This plate carries a microscope's stage top, which slides 50 mm fore and aft on two brass rails. Datum: the optical axis (x towards the user, y right) and the plate's underside.

- Bracket below: M4 screws at x -74 and -54, y ±29.5, entering 7 mm.
- Rails: x -78 to 52, inner edges y ±40.5, feet at height 3.5. M3 screws from below at x -68, -13 and 42, y ±44.3. Rails need 0.2 mm of sideways setting.
- Stage top: underside at height 9.5; lips outside the rails reach down to 4.5.
- Rack under the right edge: M2 at x -71 and -1, y 51.6. The stage top's drive block travels past this edge, from y 56.5 outwards, at heights -4.5 to 4.5.
- Vernier, also underneath: M3 at x 15 and 25, y 52.5.
- Travel stop: upright M3 screw at x 0, y -35, taking 29 N.
- Condenser on the axis: 37 mm across, 32.5 mm from height 6.

The load is under 10 N. Spills happen. 4,000 a year.

A shallow tray with bosses, made 4,000 times a year, suits die casting in A380. The pocket opens downwards, with 3° of draft inside and 2° outside, so the tool draws straight.

Only the underside and the two rail seats need accuracy, and these are milled. The deck between the rails ends at height 9.2, 0.3 mm below the moving top, so it can stay as cast. Its roof is 3.2 mm thick and the end walls about 4 mm.

The rail flanges are 3.5 mm thick, which leaves 1 mm under the stage top's lips. They also take the threads for rack and vernier. Rail holes of 3.4 mm and a 0.3 mm gap beside the deck let each rail shift 0.2 mm.

Bosses 7.5 mm across at the underside carry the M4 threads and the stop screw through the full 9.2 mm height. A 40 mm opening clears the condenser by 3.75 mm all round. The plate is painted black.

The model, in build123d:

```python
"""Fixed plate. Z = 0 is the stage's top face, 21 mm above the plate's underside."""

from math import radians, tan
from build123d import *

UP = (0, 0, 1)
DOWN = (0, 0, -1)
SIDES, CUT = (1, -1), Mode.SUBTRACT
STOCK = 0.5
MESH = 0.1
MODULE = 0.5
LAND = 0.5  # taken off the sharp edges of a dovetail
PITCH = {2: 0.4, 2.5: 0.45, 3: 0.5, 4: 0.7, 5: 0.8}


def holes(d, depth, along, places, **more):
    return [dict(at=at, along=along, d=d, depth=depth, **more) for at in places]


def tapped(size, depth, along, places):
    return holes(size - PITCH[size], depth + 3 * PITCH[size], along, places, tap=size, tap_depth=depth)


def spot(place, x=0, y=0, z=0):
    return tuple((place * Pos(x, y, z)).position)


WAY_Z, WAY_HALF, PLATE_LOW, PLATE_HALF, PLATE_ENDS = -11.5, 51, -21, 56, (-80, 54)
FLANGE_Z, RAIL_IN, RAIL_ENDS = WAY_Z - 6, WAY_HALF - LAND - 10, (-78, 52)  # two rails make the dovetail; the left one is set out against its flank
RAIL_X, PLATE_DECK = sum(RAIL_ENDS) / 2, RAIL_IN - 0.3
RAILS = [Location(), Pos(2 * RAIL_X, 0) * Rot(0, 0, 180)]
CARRIAGE_TOP = 0.2  # the slide holder clears the stage by this
LEDGE_X = -63
LEDGE_Z = CARRIAGE_TOP - 4
FORE_TEETH = 28
FORE_R = MODULE * FORE_TEETH / 2
DRIVE_Y = 62.5
FORE_RACK_X, STOP_Y = -36, -35
VERNIER_X = 20
STAGE_RACK_HOLES = holes(2.5, 5, UP, [(4, s * 35, -2) for s in SIDES], seat=(4.5, 1.8))
CROSS_RACK = Pos(LEDGE_X - MODULE + MESH, DRIVE_Y, LEDGE_Z - 2) * Rot(0, 0, 180)
FORE_RACK = Pos(FORE_RACK_X, DRIVE_Y - FORE_R + MESH, PLATE_LOW - 2) * Rot(0, 0, -90)
CROSS_TAPS, FORE_TAPS = (tapped(2, 5, UP, [spot(rack, *h["at"][:2], 2) for h in STAGE_RACK_HOLES]) for rack in (CROSS_RACK, FORE_RACK))
PLATE_TAPS = tapped(4, 11.5, UP, [(x, s * 29.5, PLATE_LOW) for x in (-74, -54) for s in SIDES])
RAIL_TAPS = tapped(3, 7, UP, [(RAIL_X + 55 * k, 44.3, FLANGE_Z) for k in (-1, 0, 1)])
RAIL_HOLES = holes(3.4, 4.5, UP, [spot(rail, *h["at"][:2], PLATE_LOW) for rail in RAILS for h in RAIL_TAPS])
TRAVEL_TAP = tapped(3, 11, UP, [(0, STOP_Y, PLATE_LOW)])
VERNIER_TAPS = tapped(3, 6, UP, [(VERNIER_X + s * 5, 52.5, PLATE_LOW) for s in SIDES])
CONDENSER_D = 37


def turned(*outline, mode=Mode.ADD):
    """Revolves an outline of (diameter, z) about Z; a third number rounds that corner."""
    with BuildSketch(Plane.XZ) as section:
        figure([(d / 2, *rest) for d, *rest in outline])
    revolve(section.sketch, Axis.Z, mode=mode)


def figure(corners):
    """A polygon in the open sketch; a third number rounds that corner."""
    with BuildSketch() as flat:
        Polygon(*[c[:2] for c in corners], align=None)
        for x, y, r in (c for c in corners if len(c) == 3):
            fillet(flat.vertices().sort_by_distance((x, y, 0))[0], r)
    add(flat.sketch)


def oblong(x0, x1, y0, y1, *r):
    return [(x0, y0, *r), (x1, y0, *r), (x1, y1, *r), (x0, y1, *r)]


def prism(corners, start, end, draft=0, plane=Plane.XY, mode=Mode.ADD, blend=0):
    """Extrudes a polygon from start to end along the plane's normal; it narrows by the draft, and blend rounds its far edges."""
    with BuildSketch(plane.offset(start)) as section:
        figure(corners)
    solid = extrude(section.sketch, end - start, taper=draft, mode=Mode.PRIVATE).solid()
    if blend:
        solid = solid.fillet(blend, solid.faces().sort_by(Axis((0, 0, 0), plane.z_dir * (end - start)))[-1].edges())
    add(solid, mode=mode)


def block(x0, x1, y0, y1, z0, z1, mode=Mode.ADD):
    prism(oblong(x0, x1, y0, y1), z0, z1, mode=mode)


def posts(places, d, start, end, draft=0, mode=Mode.ADD):
    """Upright bosses or pins, d across at start; they widen by the draft."""
    length = abs(end - start)
    planes = [Plane((*at[:2], start), z_dir=UP if end > start else DOWN) for at in places]
    wide = d / 2 + length * tan(radians(draft))
    add([Solid.make_cone(d / 2, wide, length, on) if draft else Solid.make_cylinder(d / 2, length, on) for on in planes], mode=mode)


def trim(origin, normal):
    """Takes off all that lies on the normal's side."""
    split(bisect_by=Plane(origin, z_dir=normal), keep=Keep.BOTTOM)


def drill(table):
    """Cuts a table of holes, with their points, threads, countersinks and counterbores."""
    cutters = []
    for h in table:
        d, depth = h.get("ream", h["d"]), h["depth"]
        mouth = [(d, -1)]
        if "tap" in h or "seat" in h:
            wide, deep = h.get("seat") or (h["tap"], h["tap_depth"])
            mouth = [(wide, -1), (wide, deep), (d, deep)]
        if "countersink" in h:
            mouth = [(h["countersink"], -1), (h["countersink"], 0), (d, (h["countersink"] - d) / 2)]
        with BuildPart() as cutter:
            turned((0, -1), *mouth, (d, depth), (0, depth + 0.3 * d))
        cutters.append(Plane(h["at"], z_dir=h["along"]).location * cutter.part)
    add(cutters, mode=CUT)


def fixed_plate_casting():
    rear, front = PLATE_ENDS
    low, ledge, ceiling = PLATE_LOW - STOCK, FLANGE_Z + STOCK, WAY_Z - 3.5
    with BuildPart() as p:
        prism(oblong(rear, front, -PLATE_HALF, PLATE_HALF, 2), ledge, low, 2)
        prism(oblong(rear, front, -PLATE_DECK, PLATE_DECK), ledge, WAY_Z - 0.3, 2)
        prism(oblong(rear + 4, front - 4, 3.5 - PLATE_DECK, PLATE_DECK - 3.5, 2), low, ceiling, 3, mode=CUT, blend=1)
        posts([h["at"] for h in PLATE_TAPS + TRAVEL_TAP], 7.5, low, ceiling, 3)
        posts([(0, 0)], CONDENSER_D + 3, ceiling, WAY_Z, 3, CUT)
    return p.part


with BuildPart() as p:
    add(fixed_plate_casting())
    trim((0, 0, PLATE_LOW), DOWN)
    for s in SIDES:
        block(*PLATE_ENDS, s * PLATE_DECK, s * PLATE_HALF, FLANGE_Z, WAY_Z, CUT)
    drill(PLATE_TAPS + TRAVEL_TAP + VERNIER_TAPS + FORE_TAPS + RAIL_HOLES)

result = p.part
```
